Design the last intermediate gear of a servo, which feeds the output wheel. It turns on a steel pin, 1.5 mm, greased, at up to 215 rpm. All heights are in mm above the deck.

Below it on the pin, another gear ends at 3.4. Above, a case boss 4.6 across comes down to 9.85, and the ceiling is at 12.35, or at 12.0 within 6.1 of the output's axis.

Input, on one side at 9.0: 8 teeth, module 0.5, 25°, shift +0.25, from 7.8 to 11.75, ratio 28:8. Under these teeth, from 3.2 up, the input gear's body is 9.4 across.
Output, on the opposite side at 11.4: a wheel of 23 teeth, module 0.7, 25°, no shift, from 3.3 to 8.15, ratio 23:9. Its shaft, 7.2 across, continues upward.

In a stall this gear passes 0.26 N m. It needs to survive that. Annual quantity 200,000.

The output wheel lies low and the input teeth high, so the 9-tooth pinion points down and the 28-tooth wheel sits on top. The wheel is 14.7 across and clears the output shaft by 0.45.

At the pinion, 0.26 N m over 3.2 mm is about 80 N, hence module 0.7 teeth engaged over 4.65 mm, with a +0.3 shift. The input adds 37 N in the same direction. With the forces that push the gears apart, the pin takes about 120 N, or 13 MPa on the bore, which is acceptable for a greased stall. The material is injection-moulded nylon with 30% glass.

The case boss comes down below the wheel's top face, so the wheel is recessed 7.6 across and 2.1 deep round a 3.6 hub. That leaves a 1.2 mm web over the pinion's tooth gaps. The walls are not even: over the pinion's teeth the plastic is 6.15 thick, and the rim is 2.5 wide. The hub stands 0.1 above the web and takes the thrust.

Three pin gates sit sunk in the rim. They line up with gaps of the pinion, so that melt fronts meet inside teeth and not at their roots.

The model, in CadQuery:

```python
"""Third gear. z = 0 is the pinion's lower end, 3.5 above the deck, and the input lies toward +x.

GEAR_1_Z, GEAR_2_Z, GEAR_3_Z, GEAR_3_TOP and CENTRE_BOSS_Z count from the case's underside, 22.6 below the deck.
"""

from math import acos, cos, pi, radians, sin, tan
import cadquery as cq


class Mesh:
    def __init__(self, module, pinion, wheel, centres, pressure_angle, addendum, shift, backlash):
        self.module, self.pinion, self.wheel, self.centres = module, pinion, wheel, centres
        self.pressure_angle, self.addendum, self.shift, self.backlash = pressure_angle, addendum, shift, backlash


DRAFT = 0.5
LEAD_IN, INSIDE_R = 0.3, 0.35
GATE_D, GATE_STUB, GATE_DIMPLE_D, GATE_SINK = 0.6, 0.15, 1.3, 0.25  # a pin gate tears off below the face
CENTRE_BOSS_Z = 32.45
PIN_CENTRES = 9.0
MESH_3 = Mesh(0.5, 8, 28, PIN_CENTRES, 25, 0.95, 0.25, 0.06)
MESH_4 = Mesh(0.7, 9, 23, 11.4, 25, 0.95, 0.3, 0.05)
ROOT_CLEARANCE = 0.2  # modules
PIN_D = 1.5
GEAR_BORE_D = PIN_D + 0.03
END_PLAY, FACE_GAP = 0.1, 0.3  # at each thrust face, and between wheels that pass over each other
GEAR_1_Z, GEAR_1_FACE, GEAR_2_FACE, OUTPUT_FACE, GEAR_3_FACE = 22.8, 1.0, 1.7, 4.65, 3.3
GEAR_2_Z = GEAR_1_Z + GEAR_1_FACE + FACE_GAP
GEAR_3_Z, GEAR_3_PINION_H = GEAR_2_Z + GEAR_2_FACE + FACE_GAP, OUTPUT_FACE + FACE_GAP
GEAR_3_TOP = CENTRE_BOSS_Z - END_PLAY
GEAR_3_HUB_D, GEAR_3_WEB, GEAR_3_RIM_D = 3.6, 1.2, 7.6
GEAR_3_GATE_R = 4.8
GATES = 3
GEAR_3_GATE_ANGLE = 180  # in line with the pinion's gaps, so that the melt's fronts meet in the middle of teeth, not in their roots


def revolved(points):
    """A solid of revolution about z, from (radius, z) points."""
    return cq.Workplane("XZ").polyline(points).close().revolve(360, (0, 0), (0, 1))


def drafted_pin(d, length):
    """The room of a core pin: d at its tip, widest at z = 0, with a lead-in there."""
    mouth = d / 2 + length * tan(radians(DRAFT))
    return revolved([(0, 0), (mouth + LEAD_IN / 2, 0), (mouth, LEAD_IN), (d / 2, length), (0, length)])


def plain_bore(d, length):
    """A parallel bore with a lead-in at z = 0."""
    r = d / 2
    return revolved([(0, 0), (r + LEAD_IN / 2, 0), (r, LEAD_IN), (r, length), (0, length)])


def gate_dimple(d=GATE_DIMPLE_D, gate_d=GATE_D):
    """A dimple, open at z = 0, round the stub of a pin gate."""
    stub_z = GATE_SINK - GATE_STUB
    return revolved([
        (0, 0), (d / 2, 0), ((d - GATE_SINK) / 2, GATE_SINK),
        (gate_d / 2, GATE_SINK), (gate_d / 2, stub_z), (0, stub_z),
    ])


def involute(angle):
    return tan(angle) - angle


def gear_outline(mesh, teeth, shift, thinning, phase):
    """An involute spur gear with one tooth centred on the angle phase. Each root is one full radius, tangent to both flanks."""
    module = mesh.module
    angle, pitch_r, step = radians(mesh.pressure_angle), module * teeth / 2, 2 * pi / teeth
    base_r, tip_r = pitch_r * cos(angle), pitch_r + module * (shift + mesh.addendum)
    root_r = pitch_r + module * (shift - mesh.addendum - ROOT_CLEARANCE)

    def roll(r):
        return acos(min(base_r / r, 1))

    def half(r):
        return (pi / 2 + 2 * shift * tan(angle) - thinning / module) / teeth + involute(angle) - involute(roll(r))

    def at(r, a):
        return (r * cos(a), r * sin(a))

    foot_r = pitch_r  # where flank and root radius meet
    for _ in range(12):
        gap = step / 2 - half(foot_r)
        foot_r += root_r - foot_r * (cos(roll(foot_r)) - sin(gap)) / cos(roll(foot_r) + gap)
    start_r = max(base_r, foot_r)
    radii = [start_r + (tip_r - start_r) * f for f in (0, 0.1, 0.35, 0.65, 1)]

    outline = cq.Workplane("XY").moveTo(*at(foot_r, radians(phase) - half(start_r)))
    for k in range(teeth):
        mid = radians(phase) + k * step
        if foot_r < base_r:
            outline = outline.lineTo(*at(base_r, mid - half(base_r)))
        outline = (
            outline
            .spline([at(r, mid - half(r)) for r in radii[1:]], includeCurrent=True)
            .threePointArc(at(tip_r, mid), at(tip_r, mid + half(tip_r)))
            .spline([at(r, mid + half(r)) for r in radii[-2::-1]], includeCurrent=True)
        )
        if foot_r < base_r:
            outline = outline.lineTo(*at(foot_r, mid + half(base_r)))
        outline = outline.threePointArc(at(root_r, mid + step / 2), at(foot_r, mid + step - half(start_r)))
    return outline.close()


def pinion_outline(mesh, facing):
    """The small gear of a mesh, with a gap toward its wheel."""
    return gear_outline(mesh, mesh.pinion, mesh.shift, 0, facing + 180 / mesh.pinion)


def wheel_outline(mesh, facing):
    """The large gear of a mesh, with a tooth toward its pinion."""
    angle, teeth = radians(mesh.pressure_angle), mesh.pinion + mesh.wheel
    working = acos(mesh.module * teeth / 2 * cos(angle) / mesh.centres)
    both_shifts = teeth * (involute(working) - involute(angle)) / (2 * tan(angle))
    return gear_outline(mesh, mesh.wheel, both_shifts - mesh.shift, mesh.backlash, facing)


height, web = GEAR_3_TOP - GEAR_3_Z, GEAR_3_PINION_H + GEAR_3_WEB
top = cq.Plane(origin=(0, 0, GEAR_3_PINION_H + GEAR_3_FACE), xDir=(1, 0, 0), normal=(0, 0, -1))

pinion = pinion_outline(MESH_4, 180).extrude(GEAR_3_PINION_H)
wheel = wheel_outline(MESH_3, 0).extrude(GEAR_3_FACE).translate((0, 0, GEAR_3_PINION_H))
recess = drafted_pin(GEAR_3_RIM_D, GEAR_3_FACE - GEAR_3_WEB).val().moved(top.location)
dimple = gate_dimple().val()
dimples = (
    cq.Workplane(top)
    .polarArray(GEAR_3_GATE_R, GEAR_3_GATE_ANGLE, 360, GATES)
    .eachpoint(lambda loc: dimple.moved(loc), True)
)

gear = (
    pinion.union(wheel)
    .cut(cq.Workplane(obj=recess))  # the top case's pin boss reaches into it
    .cut(dimples)
)
gear = gear.edges("%CIRCLE").filter(lambda e: abs(e.Center().z - web) < 0.01).fillet(INSIDE_R)
gear = gear.union(cq.Workplane("XY").circle(GEAR_3_HUB_D / 2).extrude(height))
gear = gear.cut(plain_bore(GEAR_BORE_D, height))

result = gear
```
